- Floor of a drone's sensor head. It holds the flight board and four camera bars, and keeps rain out.
- Datum: centre of its top rim; x to the drone's left, y aft, z up.
- Roof above: same outline, 130 mm wide at the front and 120 aft of y -48, from y -99 to 98, sides leaning 4°. Fixing points (±51, -68), (±43, -38), (±44, 76). The gasket between needs 60 N in all.
- Tower below: top at z -13, holes at (±44, -70), (0, -57), (0, 72), cable opening x 8 to 32, y -90 to -72.
- Flight board: soft mounts with feet at z -8, at (±25, -34), (±25, 58).
- Camera bars: three 12 mm barrels each, 32.5 mm apart, axes at z 0; centred at x 0 front and rear, at y 8 on the sides.
- Two batteries slide in from the rear below: rails 1.4 mm wide at x ±43, tops at z -13.3; battery tops at z -15.5.
- 10,000 a year.

The tray has to seal, locate three kinds of neighbour and still leave its mould in one straight pull. I mould it in PC-ABS with 1.8 mm walls.

The camera axes lie in the rim plane, so each seat is an open half-round of 12.2 mm that the core forms without slides. The 4° sides let the mould shut cleanly there.

Six 5.2 mm bosses take the roof screws. A 1 mm rib ties each to the side wall, so that the screws load the gasket and not the thin floor.

The board's bosses stop at z -8. Their screw holes would break through the floor, so a pip below each keeps 1.2 mm of plastic closed against rain.

Underneath, paired ribs leave 2 mm for each 1.4 mm rail, 0.3 mm a side, and flare to a 14 mm mouth at the rear so that the battery finds its way in.

Two pierced ears stand at the front corners. The melt enters at the tip of one, clear of the gasket.

The model, in build123d:

```python
"""Head tray."""

import math
from build123d import *

WALL = 1.8  # mouldings
DRAFT = 1
GLUE = 0.1  # bond line
PILOT = 1.75


def tan(degrees):
    return math.tan(math.radians(degrees))


def both_sides(*points):
    return [(side * x, y) for x, y in points for side in (1, -1)]


def symmetric(half):
    """Corners of the +x half, from front to rear, completed about x = 0."""
    return [*half, *[(-x, y, r) for x, y, r in reversed(half)]]


def oblong(x0, x1, y0, y1, r=0):
    return [(x0, y0, r), (x1, y0, r), (x1, y1, r), (x0, y1, r)]


def centred(width, length, r=0, x=0, y=0):
    return oblong(x - width / 2, x + width / 2, y - length / 2, y + length / 2, r)


HEAD_SCREWS = [*both_sides((44, -70)), (0, -57), (0, 72)]
HEAD_WAY = oblong(8, 32, -90, -72, 3)
PACK_X = 43
RAIL_WIDTH, RAIL_HEIGHT, RAIL_PLAY, RAIL_RAMP = 1.4, 2.2, 0.3, 10
GUIDE_WIDTH, GUIDE_MOUTH, GUIDE_FLARE = 1.2, 14, 30
HEAD_Z, TRAY_DEPTH, ROOF_HEIGHT, HEAD_LEAN = 385, 13, 15, 4
HEAD_FRONT = -99
HEAD_BACK = 98
HEAD_SIDE = 60
HEAD_PLAN = symmetric([(49, HEAD_FRONT, 12), (65, -86, 11), (65, -58, 12), (HEAD_SIDE, -48, 10), (HEAD_SIDE, HEAD_BACK, 12)])
HEAD_EARS, EAR_WIDTH, EAR_DEPTH, EAR_HOLE = both_sides((67, -88)), 8, 7, 4
EYE_D, EYE_BASE, EYE_LENGTH = 12, 65, 4
EYES = [(-EYE_BASE / 2, 0), (0, 0), (EYE_BASE / 2, 0)]
TRAY_PIP = 1.7
SIDE_EYES_Y = 8
ROOF_SCREWS = both_sides((51, -68), (43, -38), (44, 76))
FLIGHT_SCREWS = both_sides((25, -34), (25, 58))
FLIGHT_Z = 378.5
ADD = Mode.ADD
CUT = Mode.SUBTRACT
ALONG_X = Plane.YZ


def corner_arcs(corners, inset=0):
    """Start, middle and end of each corner's arc. Corners are (x, y, radius), counter-clockwise; inset moves the outline inward."""
    points, arcs = [Vector(x, y) for x, y, _ in corners], []
    for k, (_, _, radius) in enumerate(corners):
        before, after = (points[k] - points[k - 1]).normalized(), (points[(k + 1) % len(points)] - points[k]).normalized()
        half = math.atan2(before.cross(after).Z, before.dot(after)) / 2
        inward, convex = Vector(0, 0, 1).cross(before + after).normalized(), math.copysign(1, half)
        corner, r = points[k] + inward * (inset / math.cos(half)), radius and max(radius - convex * inset, 0.3)
        reach = r * abs(math.tan(half))
        arcs.append((corner - before * reach, corner + inward * (convex * (r / math.cos(half) - r)), corner + after * reach))
    return arcs


def outline(corners, inset=0):
    arcs, edges = corner_arcs(corners, inset), []
    for (start, middle, end), following in zip(arcs, arcs[1:] + arcs[:1]):
        if (end - start).length > 1e-6:
            edges.append(Edge.make_three_point_arc(start, middle, end))
        if (following[0] - end).length > 1e-6:
            edges.append(Edge.make_line(end, following[0]))
    return Face(Wire(edges))


def prism(corners, z0, z1, draft=0, inset=0, edge=0, on=Plane.XY):
    """The outline at z0, leaning in by draft toward z1, where its edge is rounded."""
    face, rise = outline(corners, inset), (0, 0, abs(z1 - z0))
    solid = Solid.extrude_taper(face, rise, draft) if draft else Solid.extrude(face, rise)
    if edge:
        solid = solid.fillet(edge, solid.edges().group_by(Axis.Z)[-1])
    return (solid if z1 > z0 else solid.mirror(Plane.XY)).moved(on.location * Pos(0, 0, z0))


def spun(profile, on=Plane.XY):
    """The profile's (diameter, z) points revolved about the plane's normal."""
    return Solid.revolve(Face(Wire.make_polygon([(d / 2, 0, z) for d, z in profile])), 360, Axis.Z).moved(on.location)


def pegs(points, d, z0, z1, draft=0, on=Plane.XY):
    """Rounds of diameter d at z0, which lean in by draft toward z1."""
    peg = spun([(0, z0), (d, z0), (d - 2 * abs(z1 - z0) * tan(draft), z1), (0, z1)])
    return [peg.moved(on.location * Pos(x, y)) for x, y in points]


def pad(*sizes, mode=ADD, **more):
    add(prism(*sizes, **more), mode=mode)


def pocket(*sizes, **more):
    add(prism(*sizes, **more), mode=CUT)


def bosses(*sizes, **more):
    add(pegs(*sizes, **more))


def holes(*sizes, **more):
    add(pegs(*sizes, **more), mode=CUT)


def ramped_rib(plan, z0, z1):
    """A rib along y on the face at z0, which rises to z1 from nothing at the end where its plan starts."""
    start, up = plan[0][1], math.copysign(1, z1 - z0)
    onward = math.copysign(RAIL_RAMP, sum(y - start for _, y, _ in plan))
    wedge = [(start, z0, 0), (start + 2 * onward, 2 * z1 - z0, 0), (start - onward, 2 * z1 - z0, 0), (start - onward, z0, 0)]
    add(prism(plan, z0 - up / 2, z1, DRAFT).cut(prism(wedge, -100, 100, on=ALONG_X)))


def lengthwise(plan, x, start, end):
    """A plan drawn from y = 0 onward, laid at x from start toward end."""
    onward = math.copysign(1, end - start)
    return [(x + onward * across, start + onward * along, 0) for across, along in plan]


def guide(x, start, end, z0, z1):
    """Two ribs that straddle a rail, with a funnel at their start."""
    throat = RAIL_WIDTH / 2 + RAIL_PLAY
    inner = [(throat, abs(end - start)), (throat, GUIDE_FLARE), (GUIDE_MOUTH / 2, 0)]
    rib = [(across + GUIDE_WIDTH, along) for across, along in reversed(inner)] + inner
    for plan in (rib, [(-across, along) for across, along in reversed(rib)]):
        ramped_rib(lengthwise(plan, x, start, end), z0, z1)


HEAD_FACES = [Plane((x, y, 0), (-ny, nx, 0), (nx, ny, 0)) for x, y, nx, ny in ((0, HEAD_FRONT, 0, -1), (0, HEAD_BACK, 0, 1), (HEAD_SIDE, SIDE_EYES_Y, 1, 0), (-HEAD_SIDE, SIDE_EYES_Y, -1, 0))]


def head_body(side, inset=0):
    height, edge = (ROOF_HEIGHT, 8) if side > 0 else (TRAY_DEPTH, 4)
    return prism(HEAD_PLAN, 0, side * (height - inset), HEAD_LEAN, inset, edge - inset)


def head_eyes(d=EYE_D + 2 * GLUE):
    return [eye for face in HEAD_FACES for eye in pegs(EYES, d, 1, -EYE_LENGTH, on=face)]


def head_ribs(side, depth):
    """Tie each screw boss to the side wall, so that the screws load the gasket and not the skins"""
    return [prism(oblong(*sorted((x, 2 * x)), y - 0.5, y + 0.5), 0, side * depth, -0.5) & head_body(side, WALL / 2) for x, y in ROOF_SCREWS]


floor = WALL - TRAY_DEPTH
with BuildPart() as tray:
    add(head_body(-1))
    for x, y in HEAD_EARS:
        pad(centred(3 * EAR_WIDTH, EAR_WIDTH, 3.5, x - math.copysign(EAR_WIDTH, x), y), 0, -EAR_DEPTH, HEAD_LEAN)
    holes(HEAD_EARS, EAR_HOLE, -EAR_DEPTH, 0, DRAFT)
    add(head_body(-1, WALL), mode=CUT)
    add(head_ribs(-1, TRAY_DEPTH))
    add(head_eyes(), mode=CUT)
    for x in (PACK_X, -PACK_X):
        guide(x, 84, -42, -TRAY_DEPTH, -TRAY_DEPTH - RAIL_HEIGHT)
    bosses(ROOF_SCREWS, 5.2, floor - 1, 0, DRAFT)
    holes(ROOF_SCREWS, PILOT, 0, -7)
    seat = FLIGHT_Z - 1.5 - HEAD_Z
    bosses(FLIGHT_SCREWS, 5.6, floor - 1, seat, DRAFT)
    bosses(FLIGHT_SCREWS, 4.6, floor - 1, -TRAY_DEPTH - TRAY_PIP, DRAFT)  # keep the screw holes closed to rain
    holes(FLIGHT_SCREWS, PILOT, seat, -TRAY_DEPTH - TRAY_PIP + 1.2)
    holes(HEAD_SCREWS, 3.2, floor, -TRAY_DEPTH)
    pocket(HEAD_WAY, floor, -TRAY_DEPTH)

result = tray.part
```
